This is the surface that sheet metal slides over on its way into a hand shear. Datum is the fence's pivot; x runs toward the blade, y to the user's left, in mm.

The pivot is an M4 thread in the table. The fence's guiding face lies 6 to the right of it. An M5 carriage bolt with a 5 mm square neck, 157 from the pivot, clamps the fence anywhere from 45 degrees left to 60 right of straight ahead, and the user must be able to read the angle.

The lower blade's face is at x = 6.5, its edge 3.9 above the frame's bed. The bed ends at x = −38. M5 countersunk screws go at (−5.5, −187), (−31.5, −187), (−18.5, 1) and (−31.5, 3). Sheet is 150 wide. Someone may lean on the front edge with 100 N. Bare hands, no rust marks on silver; 1,000 a year.

Silver sheet and bare hands call for stainless, so it is 304 plate, laser cut and polished. The laser leaves sharp edges, which won't do for bare hands, so the outer ones have a 0.5 mm chamfer, top and bottom. Along the blade that widens the gap at the surface from 0.5 to 1 mm, which sheet still bridges. The blade's edge settles the thickness: 4 mm puts the surface 0.1 mm above it, so sheet doesn't catch on the blade. That holds only if the plate is truly 4 mm: stock plate can be 0.1 mm or more thin, and polishing takes a little more, so it must be picked to measure 4.0 to 4.2 mm when polished.

The front edge is straight, 170 mm from the pivot, and runs on to the left as an arc of that radius, which leaves at least 10 mm of metal between that edge and the bolt's slot. That overhangs the bed by about 132 mm. With 100 N on the front edge the plate sees about 20 MPa where it leaves the bed and sags about 0.3 mm. There are two weak spots. One is the 10 mm rim outside the slot. Taken as a straight bar 170 mm long, propped only at its ends, it sees at most 100 × 170 / 4 = 4250 Nmm over 27 mm³, or about 160 MPa, and dips up to 1 mm more. 304 yields at about 210 MPa, so the rim springs back. The other is the strip past the slot's left end, which ties the rim to the plate. If that strip holds the rim's end stiffly, 100 N a third of the way along twists it with 100 × 170 × 4 / 27 = 2520 Nmm. At 4.9 mm wide it would see about 150 MPa in shear, and 304 yields in shear at about 120, so it could stay slightly bent. The table's left edge therefore runs far enough out to leave 10 mm of metal there, which sees about 60 MPa. That makes the table 4 mm wider.

The slot is 5.7 mm wide, so the bolt's square neck cannot spin, and its ends stop the fence at 45 degrees left and 60 right. The laser also engraves a tick every 5 degrees from 40 left to 60 right, set along the fence's face so that the face itself is the pointer; 45 left is found by the slot's end. The screw heads sit 0.5 mm under the surface, where sheet can't snag on them.

The part in build123d (millimetres):

```python
"""Table."""

from math import degrees, sqrt
from build123d import *

SUNK_HEAD = 2.24  # ISO 10642 head, in diameters
TABLE_T, TABLE_W, TABLE_BACK, TABLE_R = 4, 224, -0.5, 170
TABLE_HOLE, TABLE_RECESS = 6.6, 0.5
TABLE_SINK = 5 * SUNK_HEAD + 2 * TABLE_RECESS
TABLE_SCREWS = [(-12, -95), (-38, -95), (-25, 93), (-38, 95)]  # the fence, swung left, uncovers the left pair
PIVOT = (-6.5, 92)
SLOT_R, SLOT_W = 157, 5.7
FENCE_LEFT, FENCE_RIGHT = 45, 60
NOSE_R = 6
TICK_STEP, TICK_FROM, TICK_W, TICK_DEEP = 5, 110, 0.3, 0.3
TICKS = [(a, 144 if a % 15 == 0 else 138 if a % 10 == 0 else 130) for a in range(TICK_STEP - FENCE_LEFT, FENCE_RIGHT + 1, TICK_STEP)]
NECK = 5  # square of the DIN 603 bolt
TABLE_EDGE = 0.5  # chamfer for bare hands


def table_outline():
    """About the fence's pivot."""
    back, right = TABLE_BACK - PIVOT[0], -TABLE_W / 2 - PIVOT[1]
    tip = Vector(-TABLE_R, 0).rotate(Axis.Z, -FENCE_LEFT - 5)  # leaves 10 mm of metal past the slot's end
    past = degrees((NECK / 2 - sqrt(SLOT_W**2 - NECK**2) / 2) / SLOT_R)  # the bolt's square meets the slot's round end
    with BuildSketch() as outline:
        with BuildLine():
            Polyline((-TABLE_R, 0), (-TABLE_R, right), (back, right), (back, NOSE_R), tip)
            RadiusArc((-TABLE_R, 0), tip, TABLE_R)
        make_face()
        fillet([v for v in outline.vertices() if v.X < 0 and abs(v.Y) > 1], 4)
        SlotArc(Edge.make_circle(SLOT_R, start_angle=180 - FENCE_LEFT - past, end_angle=180 + FENCE_RIGHT + past), SLOT_W, mode=Mode.SUBTRACT)
    return outline.sketch


with BuildPart() as table:
    extrude(table_outline(), TABLE_T, (0, 0, 1))
    chamfer([e for f in table.faces().filter_by(Plane.XY) for e in f.outer_wire().edges()], TABLE_EDGE)
    Hole(2)
    with Locations([(x - PIVOT[0], y - PIVOT[1], TABLE_T) for x, y in TABLE_SCREWS]):
        CounterSinkHole(TABLE_HOLE / 2, TABLE_SINK / 2, counter_sink_angle=90)
    with BuildSketch(Plane.XY.offset(TABLE_T)):  # each tick lies along the fence's face
        for angle, to in TICKS:
            with Locations(Rot(0, 0, angle) * Pos(-(TICK_FROM + to) / 2, -NOSE_R)):
                Rectangle(to - TICK_FROM, TICK_W)
    extrude(amount=-TICK_DEEP, mode=Mode.SUBTRACT)

result = table.part
```
